Where the rod leaves a small actuator it needs guiding and sealing. The rod is polished stainless, 6 mm across, and moves 30 mm at up to 7.7 mm/s. The seal is a 6 × 0.8 mm O-ring.

The part goes into the case's front wall from inside. From the wall's inner face, the seat is 8.4 mm across (0 to +0.04) and 2.8 deep. It ends in a 118° drill shoulder, and a 7.2 mm hole runs on to the outside at 4.0 mm. The case is glass-filled nylon.

At full stroke the drive nut, 7.4 mm outside and 6 mm inside, can run against the part's inner end with 135 N. Seal drag pulls it inward on every return, and it must stay put at −10 °C. Splashes and dust come from outside. We build 5,000 units a year.

Seal drag and cold both work against the fit, so the body is 8.5 mm across, a press of 0.06 to 0.10 mm in the seat. The press closes the 6.15 mm bore to about 6.1, which is the running fit on the rod.

Acetal runs on polished steel with little grease. The part is turned in one set-up, because the undercut groove inside could not be moulded simply and must be concentric with the bore.

The groove is 7.3 mm across and 1.1 wide. The press closes it too, to about 7.25 mm, so its depth of 0.625 mm from the rod squeezes the 0.8 mm ring by 22%, which so thin a ring still bears on a moving rod. A land on each side of it guides the rod.

The nut's blow lands on the inner face. The 1.2 mm land there is sheared over π × 7.3 × 1.2 = 27.5 mm², about 5 MPa. The load then goes into the 118° shoulder, which the body matches. A 7.1 mm nose fills the hole to 0.1 mm short of the outside.

CAD program (FreeCAD, mm):

```python
"""Rod guide. A land on each side of the seal; its rear face stops the nut."""

import math
import FreeCAD as App
import Part
from FreeCAD import Vector

PILOT_PLAY = 0.05               # on each side of a spigot or peg
GUIDE_D, GUIDE_BORE, GUIDE_L = 8.4, 6.15, 3.9   # the bore closes to about 6.1 in the seat
GUIDE_PRESS, GUIDE_SEAT_L, ROD_HOLE_D = 0.1, 2.8, 7.2       # the guide's nose stands in the hole
DRILL_POINT = 118                               # of the seat's shoulder
SEAL_GROOVE_D = 7.3
SEAL_GROOVE = (1.2, 2.3)
GUIDE_CONE = 1 / math.tan(math.radians(DRILL_POINT / 2))    # length of the shoulder for each millimetre of radius


def turned(points):
    """Half section (radius, z) of a round piece, ready to revolve about Z."""
    corners = [Vector(r, 0, z) for r, z in points]
    return Part.Face(Part.makePolygon(corners + corners[:1]))


body, nose, inner, groove = (GUIDE_D + GUIDE_PRESS) / 2, ROD_HOLE_D / 2 - PILOT_PLAY, GUIDE_BORE / 2, SEAL_GROOVE_D / 2
shoulder = lambda r: (r, GUIDE_SEAT_L + (GUIDE_D / 2 - r) * GUIDE_CONE)
guide = turned([(inner, 0), (body, 0), shoulder(body), shoulder(nose), (nose, GUIDE_L), (inner, GUIDE_L),
                (inner, SEAL_GROOVE[1]), (groove, SEAL_GROOVE[1]), (groove, SEAL_GROOVE[0]), (inner, SEAL_GROOVE[0])]
               ).revolve(Vector(0, 0, 0), Vector(0, 0, 1), 360)

result = guide
Part.show(result)
```
